- The load-bearing beam between a robot's shoulder roll joint and its arm twist joint.
- Datum: x from the roll axis, z from the beam's middle plane.
- Roll module: 92.5 mm ring seated at z = 13, body 75 mm down to z = -11, cap 56.5 mm down to z = -41, eight M4 screws on an 82 mm circle, 3 mm dowel at x = -41. Its cable leaves toward +x at z = -34.
- Shoulder fork plates at z = ±43; a wall 67 mm from the axis, on the torso's side.
- Twist joint's foot at x = 165: 36 mm pilot, 2 mm high; four M5 screws at y, z = ±17; 5 mm dowel at z = -24.
- The arm's cover is held by M4 screws at x = 119, y = ±16, on z = ±42.
- A 12 mm wide cable plug is glued on at x = 119, z = -42.
- 120 N m bending, and 70 N m about x from the twist joint, either way, for short spells.
- Indoors; 60 a year.

Both joints need accurate seats on one stiff piece, so I mill it from solid 6061-T6, from both sides and then from the end.

The roll module drops into a round cup and is screwed to a 12 mm ledge. The cup is 48.5 mm in radius outside, with 2 mm of wall, and turns well clear of the wall on the torso's side. From there a beam 60 x 84 mm runs to x = 165.

Deep pockets from both faces leave an H: a 3 mm web between 2.5 mm side walls. In its weaker direction 120 N m give 120,000 / 5,880 = 20 MPa. The twist joint's 70 N m push one side wall toward +z and the other toward -z with 70,000 / 57.5 = 1,220 N; over the 103 mm from cup to end wall that adds 1,220 x 103 / 2,940 = 43 MPa. Together they make 63 MPa, and 6061-T6 yields at 240 MPa, so the thin walls serve.

Solid metal stays where screws go. A 10 mm cross wall at x = 119 takes the cover's screws and gives the plug a face. An 11 mm end wall holds the M5 threads, the pilot seat and the dowel. A notch 18 mm wide lets the cable out of the cup.

The model, in build123d:

```python
"""Upper arm. An H-section beam on the roll joint's cup; the twist joint's seat stands on its end, at x = 165."""

from collections import namedtuple
from math import cos, radians, sin
from build123d import *

PITCH = {2.5: 0.45, 3: 0.5, 4: 0.7, 5: 0.8, 6: 1, 8: 1.25, 12: 1.75}
LEAD_IN = 0.5
SLIP = 0.04
TIGHT, EASY = -0.01, 0.03  # reamed holes, against their dowel: it is pressed into the one and slips into the other
Joint = namedtuple("Joint", "name gear ratio flange mount_pcd mount_screw output output_pcd output_screw cup body stator rotor gear_g motor_g rated peak")
LARGE = Joint("Large", 20, 160, 90, 82, 4, 70, 62, 4, 51, 75, 68, 40, 810, 330, 56, 120)
JOINT_SCREWS = 8
SEAT_AT = 30
MODULE_ROOM = 3
FORK = 43
BODY_W = 42
LEDGE_Z, LEDGE_T = FORK - SEAT_AT, 12
SEAT_DOWEL_R = 24
UPPER_L = 165
UPPER_HALF = 30
BAND_X = 119
SEAT_SCREWS = [(y, z) for y in (-17, 17) for z in (-17, 17)]
SLEEVE_SCREWS = [(BAND_X, y) for y in (-16, 16)]
SEAT_PILOT = 36
BASE_UP = (Align.CENTER, Align.CENTER, Align.MIN)
HANGING = (Align.CENTER, Align.CENTER, Align.MAX)


def side(x):
    """Sketch plane across the beam: (y, z); it extrudes toward +x."""
    return Plane.YZ.offset(x)


def level(z):
    return Plane.XY.offset(z)


def circle_of(pcd, count=JOINT_SCREWS, start=22.5, at=(0, 0)):
    turns = [radians(start + k * 360 / count) for k in range(count)]
    return [(at[0] + pcd / 2 * cos(a), at[1] + pcd / 2 * sin(a)) for a in turns]


def prism(plane, shape, depth, mode=Mode.ADD):
    """Extrudes a sketch from a plane into the piece that is being built."""
    extrude(plane * shape, amount=depth, dir=plane.z_dir, mode=mode)


def rounded(w, h, radius, at=(0, 0), turn=0):
    with BuildSketch() as sketch:
        with Locations(at):
            SlotOverall(w, h, rotation=turn) if radius >= h / 2 else RectangleRounded(w, h, radius, rotation=turn)
    return sketch.sketch


def posts(plane, spots, d, length, mode=Mode.ADD):
    """Round bosses, or holes, from a plane: along its normal, or against it if the length is negative."""
    with Locations(plane), Locations(*spots):
        Cylinder(d / 2, abs(length), align=BASE_UP if length > 0 else HANGING, mode=mode)


def holes(plane, spots, d, depth):
    """Holes into the face that lies in this plane."""
    posts(plane, spots, d, -depth, Mode.SUBTRACT)


def tapped(plane, spots, d, depth):
    """Blind tapped holes, drilled three pitches deeper."""
    holes(plane, spots, d, depth)
    holes(plane, spots, round(d - PITCH[d], 1), depth + 3 * PITCH[d])


def reamed(plane, spots, d, fit, depth):
    """Holes for dowels."""
    holes(plane, spots, d + fit, depth)


def bore(plane, spots, d, depth):
    """A seat with a lead-in chamfer."""
    holes(plane, spots, d, depth)
    with Locations(plane), Locations(*spots):
        Cone(d / 2, d / 2 + LEAD_IN, LEAD_IN, align=HANGING, mode=Mode.SUBTRACT)


def box(x, y, z, mode=Mode.ADD):
    """A block between pairs of coordinates."""
    with Locations((sum(x) / 2, sum(y) / 2, sum(z) / 2)):
        Box(abs(x[1] - x[0]), abs(y[1] - y[0]), abs(z[1] - z[0]), mode=mode)


def dog_bone(r0, half, length, r1, end=None, blend=0):
    """Two round ends joined by a bar."""
    with BuildSketch() as bone:
        Circle(r0)
        with Locations((length, 0)):
            Circle(r1)
        Rectangle(end or length, 2 * half, align=(Align.MIN, Align.CENTER))
        if blend:
            fillet([v for v in bone.vertices() if abs(abs(v.Y) - half) < 0.01 and v.X < length], blend)
    return bone.sketch


def module_dowel(j, x=0, turn=0):
    """It clocks a module in its link, opposite the cable window."""
    return circle_of(j.mount_pcd, 1, 180 + turn, (x, 0))


def underside(z):
    """A face that looks along -Z; sketches on it are (x, -y)."""
    return Plane((0, 0, z), x_dir=(1, 0, 0), z_dir=(0, 0, -1))


def module_seat(j, x, turn=0, below=None):
    """A cup in a link: the module drops in from +Z onto a ledge with its screws. below: the outline of the room under the ledge, if it isn't round."""
    holes(level(BODY_W), [(x, 0)], j.flange + MODULE_ROOM, BODY_W - LEDGE_Z)
    bore(level(LEDGE_Z), [(x, 0)], j.body + SLIP, LEDGE_T)
    holes(level(LEDGE_Z), circle_of(j.mount_pcd, at=(x, 0)), j.mount_screw, LEDGE_T)
    reamed(level(LEDGE_Z), module_dowel(j, x, turn), 3, EASY, LEDGE_T)
    if below:
        prism(level(-BODY_W), below, BODY_W + LEDGE_Z - LEDGE_T, Mode.SUBTRACT)
    else:
        holes(underside(-BODY_W), [(x, 0)], j.flange + MODULE_ROOM, BODY_W + LEDGE_Z - LEDGE_T)


with BuildPart() as arm:
    prism(level(-BODY_W), dog_bone(48.5, UPPER_HALF, UPPER_L - 20, 10, UPPER_L, 12), 2 * BODY_W)
    module_seat(LARGE, 0)
    for face in (level(BODY_W), underside(-BODY_W)):
        for x0, x1 in ((51, BAND_X - 5), (BAND_X + 5, UPPER_L - 11)):
            prism(face, rounded(x1 - x0, 2 * UPPER_HALF - 5, 9, ((x0 + x1) / 2, 0)), 1.5 - BODY_W, Mode.SUBTRACT)
        tapped(face, SLEEVE_SCREWS, 4, 12)
    box((40, 60), (-9, 9), (-BODY_W, -24), Mode.SUBTRACT)
    bore(side(UPPER_L), [(0, 0)], SEAT_PILOT + SLIP, 2.5)
    holes(side(UPPER_L), SEAT_SCREWS, 5, 15)
    reamed(side(UPPER_L), [(0, -SEAT_DOWEL_R)], 5, TIGHT, 15)

result = arm.part
```
